This arm carries one driven wheel of an indoor robot and swings on a pivot. Datum: the pivot's axis at the arm's middle.

- Pivot: two flanged bushes, 18 outside, 12 long, flange 24 × 1, between cheeks 32.2 mm apart.
- Wheel axle: 16 mm, with a flat 6.5 below its centre; 130 behind, 9.5 below. It enters from below. A 30 × 44 cap with four 6.6 holes, 16 across × 30 along, closes it in.
- Brake on the outer face: M5 threads 30 before and behind the axle.
- Spring seat: 28 across, M6 thread; 69 behind, 11 above, 8 outboard.
- Frame tube across the arm: underside 16 above, from 19 to 39 behind.
- Rubber pads, 22 across, with faces 28 above: one 130 behind ends the swing at 4.5° wheel-up, one 32 ahead at 5.5° wheel-down.
- Tyre, 71 outboard: 440 N up in free swing, 1,040 N on the pad. Axle torque: 24 N·m.
- Floor spray.
- 400 a year, half for each side.

The axle must stay parallel to the pivot, so I mill the arm from 6061 plate and cut the axle's seat and the 18 mm bore in one setting.

It is 30 mm thick, which puts the bushes' middles 19 mm apart. The tyre's 1,040 N at 71 mm then loads each with 3.9 kN, or 22 MPa over 16 × 11 mm.

The axle lies in a slot open below. The arm's foot ends 1 mm short of the axle's flat, so the cap's four M6 screws squeeze the axle and not the arm. The flat takes the torque.

Two lands on top slope so that each lies flat on its pad at the end of the swing. Between them the top drops to the spring's seat. There the section is 26 mm high, and 440 N at 61 mm gives about 14 MPa of bending with both screw holes taken off. On the pad, 74 N·m twist the arm, which is to be tested. With the wheel right up, the arm's top clears the frame tube by about 2 mm.

A seat hole 8 mm to either side of the middle lets one piece serve right and left.

The model, in CadQuery:

```python
"""Axle carrier, with y ahead and z up; the pivot's axis is at y = 111, z = 92. Its middle is x = 0 and it has a hole for the spring's seat to either side, so that one piece serves both sides."""

import math
import cadquery as cq

SIDES = (1, -1)  # right, left
CLEAR = {3: 3.4, 4: 4.5, 5: 5.5, 6: 6.6, 8: 9}  # clearance holes, ISO 273 medium
WHEEL_Y = -19
TYRE_R = 82.5
CASTOR_H = 128
BASE_Z = CASTOR_H
PIVOT_Y, PIVOT_Z, BUMP, DROOP = 111, 92, 4.5, 5.5
CARRIER_T, CARRIER_REAR, CARRIER_WAIST, CARRIER_FILLET = 30, 38, 103, 6.5
BUSH_D = 18
BUSH_FLANGE = (24, 1)
STOP_PAD, STOP_PAD_Y, LAND = (11, 22, 8), (WHEEL_Y, PIVOT_Y + 32), 12  # bore, outside, thick; 90 Shore A
SPRING_OUT = 8
SPRING_Y = 42
CAP_SCREWS = (16, 30)
CAP_THREAD = 14
AXLE_D = 16
AXLE_FLAT = 6.5
BRAKE_HOLES = 60


def turned(*outline):
    """The solid of a closed outline of (radius, z) about the z axis."""
    return cq.Workplane("XZ").polyline(outline).close().revolve(360, (0, 0, 0), (0, 1, 0))


def blind_hole(d, depth):
    """A tapped hole that runs down from z = 0, with its core drilled 2 pitches and more further."""
    pitch = {3: 0.5, 4: 0.7, 5: 0.8, 6: 1}[d]
    core = (d - pitch) / 2
    return turned((0, 0), (d / 2, 0), (d / 2, -depth), (core, -depth), (core, -depth - 2 * pitch), (0, -depth - 2 * pitch - core * math.tan(math.radians(20))))


def grid(x, y, across, along):
    return [(x + s * across / 2, y + t * along / 2) for s in SIDES for t in SIDES]


CARRIER_FOOT = TYRE_R + 1 - AXLE_FLAT  # the carrier ends short of the cap, so that the screws squeeze the axle
BRAKE_SCREW_Y = [WHEEL_Y + s * BRAKE_HOLES / 2 for s in SIDES]


def on_land(y):
    """A point of the carrier's sloping top, which lies flat on a stop pad at the end of the swing."""
    swing = math.radians(BUMP if y < PIVOT_Y else DROOP)
    return y, PIVOT_Z + (BASE_Z - STOP_PAD[2] - PIVOT_Z - abs(y - PIVOT_Y) * math.sin(swing)) / math.cos(swing)


def carrier_body():
    """Seen from the right, with the robot's y and z: the axle at the rear, and a nose ahead of the pivot that ends the droop."""
    rear, foot = WHEEL_Y - CARRIER_REAR, CARRIER_FOOT
    bump, droop = [[on_land(y + s * LAND) for s in SIDES] for y in STOP_PAD_Y]
    hollows = [(PIVOT_Y - LAND, CARRIER_WAIST), (bump[0][0] + LAND, CARRIER_WAIST)]
    outline = [(rear, foot), (PIVOT_Y + LAND, foot), (droop[0][0], CARRIER_WAIST), *droop, *hollows, *bump, (rear, PIVOT_Z)]
    corners = cq.selectors.BoxSelector(
        (-1, hollows[1][0] - 1, CARRIER_WAIST - 1), (1, hollows[0][0] + 1, CARRIER_WAIST + 1)
    )
    axle = (
        cq.Workplane("YZ")
        .center(WHEEL_Y, TYRE_R - AXLE_D / 2)
        .slot2D(2 * AXLE_D, AXLE_D, 90)
        .extrude(CARRIER_T, both=True)
    )
    return (
        cq.Workplane("YZ")
        .polyline(outline)
        .close()
        .extrude(CARRIER_T / 2, both=True)
        .edges("|X")
        .edges(corners)
        .fillet(CARRIER_FILLET)
        .cut(axle)
    )


cross_holes = (
    cq.Workplane("YZ")
    .pushPoints([(y, TYRE_R) for y in BRAKE_SCREW_Y])
    .circle(CLEAR[5] / 2)
    .moveTo(PIVOT_Y, PIVOT_Z)
    .circle(BUSH_D / 2)
    .extrude(CARRIER_T, both=True)
)

carrier = (
    carrier_body()
    .cut(cross_holes)
    .edges("%CIRCLE")
    .edges(cq.selectors.RadiusNthSelector(-1))
    .chamfer(BUSH_FLANGE[1])
)

cap_hole = blind_hole(6, CAP_THREAD).rotate((0, 0, 0), (1, 0, 0), 180)
for x, y in grid(0, WHEEL_Y, *CAP_SCREWS):
    carrier = carrier.cut(cap_hole.translate((x, y, CARRIER_FOOT)))

spring_holes = (
    cq.Workplane("XY")
    .pushPoints([(s * SPRING_OUT, SPRING_Y) for s in SIDES])
    .circle(CLEAR[6] / 2)
    .extrude(CASTOR_H)
)

result = carrier.cut(spring_holes)
```
